A robot's wrist body hangs between two cheeks. A reducer carries it on one side; on the other a hollow journal is wanted, 300 a year. Measured along the axis from the wrist's centre, the body's face is at 50 mm, with a Ø56 bore 15 mm deep, wider open space behind it, and six M4 threads on a 66 mm circle. The journal goes in from outside, through the cheek, whose bore is Ø77 from 52 to 69 mm. The cheek's ball bearing, 50 × 80 × 16 mm, must start at 69.5 mm. It is pushed on last, by hand, with nothing to press against. Inside the journal runs a drive shaft on two ball bearings of 15 × 32 × 9 mm, from 37 and 83 mm. A pulley's Ø21 hub follows at 92 mm, and its wider part at 95. The wrist swings ±110°, and the roll drive can load the journal with 1.5 kN.

Two bearings sit inside one journal and a third outside, so they must be concentric. Their seats are turned on one axis in C45; the piece is then drilled, grooved and blackened.

The inner pair sets the size. A Ø32 bore runs from 33 to 92 mm, with a Ø27 lip at the end to stop the outer bearing while the pulley's hub passes. A circlip groove of Ø33.7 keeps the inner one in. Under the Ø50 seat the wall is 9 mm, far more than 1.5 kN needs.

The seat is Ø49.99, a push fit, since no pressing force can be backed. A shoulder at 69.5 mm and a circlip groove just past 85.5 mm hold the bearing instead of friction.

A Ø55.96 spigot, 17 mm long, centres the journal in the body. Its Ø76 flange clears the cheek's bore by 0.5 mm all round, is 6 mm thick and takes six M4 screws; 1.5 kN × 27.5 mm loads each with about 0.4 kN.

CAD program (CadQuery, mm):

```python
"""Trunnion."""

import cadquery as cq

SLIP = 0.04
H5 = 0.01  # a shaft onto which a lightly loaded bearing is pushed by hand is so much under its bore
CLEAR = {3: 3.4, 4: 4.5, 5: 5.5, 6: 6.6, 8: 9, 10: 11, 12: 13.5}

J5_BEARING, J5_FLOAT = (50, 80, 16), 0.5  # the reducer alone locates the wrist: the far bearing is free by so much each way, against a stack of 0.3
BODY_SIDE = 50
TRUNNION_BOLTS = (66, 6)  # bolt circle and number of screws
TRUNNION_PILOT = 56
TRAY_FLOOR = 86
J5_BEARING_Y = TRAY_FLOOR - J5_BEARING[2] - J5_FLOAT  # the trunnion's shoulder
BEVEL_BEARINGS, BEVEL_BORE, BEVEL_NOSE, BEVEL_LIP = (37, 83), 32, 33, 94  # from the wrist centre
PULLEY_NOSE = BEVEL_BEARINGS[1] + 9

size = 0.5  # a lead-in chamfer on every outer corner
bore = BEVEL_BORE / 2
pilot = (TRUNNION_PILOT - SLIP) / 2
flange = 76 / 2
shoulder = 56 / 2
journal = (J5_BEARING[0] - H5) / 2
lip = 27 / 2

# The revolved section (radius, level)
TRUNNION = [
    (bore, BEVEL_NOSE + size),
    (bore + size, BEVEL_NOSE),
    (pilot - size, BEVEL_NOSE),
    (pilot, BEVEL_NOSE + size),
    (pilot, BODY_SIDE),
    (flange - size, BODY_SIDE),
    (flange, BODY_SIDE + size),
    (flange, BODY_SIDE + 6 - size),
    (flange - size, BODY_SIDE + 6),
    (shoulder, BODY_SIDE + 6),
    (shoulder, J5_BEARING_Y - size),
    (shoulder - size, J5_BEARING_Y),
    (journal, J5_BEARING_Y),
    (journal, BEVEL_LIP - size),
    (journal - size, BEVEL_LIP),
    (lip + size, BEVEL_LIP),
    (lip, BEVEL_LIP - size),
    (lip, PULLEY_NOSE + size),
    (lip + size, PULLEY_NOSE),
    (bore, PULLEY_NOSE),
]
body = cq.Workplane("XZ").polyline(TRUNNION).close().revolve(360, (0, 0), (0, 1))

# DIN 471, 50 x 2
TRUNNION_GROOVE = (
    cq.Workplane("XY")
    .workplane(offset=J5_BEARING_Y + J5_BEARING[2])
    .circle(J5_BEARING[0] / 2 + 1)
    .circle(47 / 2)
    .extrude(2.15)
)

# Clearance holes for the M4 screws
TRUNNION_SCREWS = (
    cq.Workplane("XY")
    .workplane(offset=BODY_SIDE)
    .polarArray(TRUNNION_BOLTS[0] / 2, 0, 360, TRUNNION_BOLTS[1])
    .circle(CLEAR[4] / 2)
    .extrude(6)
)

# The DIN 472 groove near the mouth of the drive shaft's bearing bore
BEVEL_GROOVE = (
    cq.Workplane("XY")
    .workplane(offset=BEVEL_BEARINGS[0] - 1.3)
    .circle(33.7 / 2)
    .extrude(1.3)
)

result = body.cut(TRUNNION_GROOVE).cut(TRUNNION_SCREWS).cut(BEVEL_GROOVE)
```
